Design the tip of a syringe tool's sliding needle guide: it centres on a 2 mL vial's 11 mm steel cap, rests there under up to 10 N, and can carry the vial away, about 5 g full. The datum is the underside of the guide's foot, on the needle's axis. The foot has a 9.04 mm bore, 3 mm deep. From above, a cone enters it, 6.4 mm across at 3 mm up and 3 mm across at the datum. The 0.72 mm needle rests with its tip 6 mm below the datum and comes out to 51 mm. A ring magnet of 7.9 × 3 × 2 mm does the lifting. Neighbouring caps begin 8.1 mm from the axis. The yearly number is 800, for use among solvents.

Neighbouring caps limit the radius to 8.1 mm, so the body is 14 mm across and clears them by 1.1 mm. It is turned from both ends in 6061-T6, which does not divert the magnet's field as steel would.

A 9 mm spigot, 3 mm long, fits the foot's bore. It is hollow, 7 mm across, so the cone above can enter. A funnel then leads into a 1 mm bore from 2 to 6.5 mm below the datum. The needle's resting tip lies inside this bore and is already guided when it starts to move.

The rim is 10 mm down. Its mouth narrows from 13 to 11.2 mm over 1.5 mm, which catches an 11 mm cap up to 1 mm off centre and leaves it 0.1 mm a side. The magnet sits flush above that, in a seat 8 mm across and 2 mm deep, right against the cap.

The part in FreeCAD (millimetres):

```python
"""Guide nose. Rests on a septum or port; its ring magnet carries 2 mL vials. The needle comes out 41 below its rim."""

import FreeCAD as App
import Part
from FreeCAD import Vector

NOSE_H = 10
NOSE_RECESS = 1.5
SMALL_VIALS = dict(d=11.6, h=32, cap=11, count=(9, 6), pitch=(13.6, 13.6), empty=0)


def turned(*profile):
    """Revolves corners (radius, z) about z."""
    points = [Vector(r, 0, z) for r, z in profile]
    face = Part.Face(Part.makePolygon(points + points[:1]))
    return face.revolve(Vector(0, 0, 0), Vector(0, 0, 1), 360)


def nose_inside(recess, mouth, cap, magnet):
    """From the rim inward: the cone that centres a cap, the magnet's seat, the needle's bore and its funnel. mouth, cap and magnet are radii."""
    floor = recess - NOSE_H
    return (mouth, -NOSE_H), (cap, floor), (magnet, floor), (magnet, floor + 2), (0.5, floor + 2), (0.5, -2), (3.5, -0.2)


nose = turned((3.5, 3), (4.2, 3), (4.5, 2.5), (4.5, 0), (6, 0), (7, -1), (7, -NOSE_H), *nose_inside(NOSE_RECESS, 6.5, SMALL_VIALS["cap"] / 2 + 0.1, 4))

result = nose
Part.show(result)
```
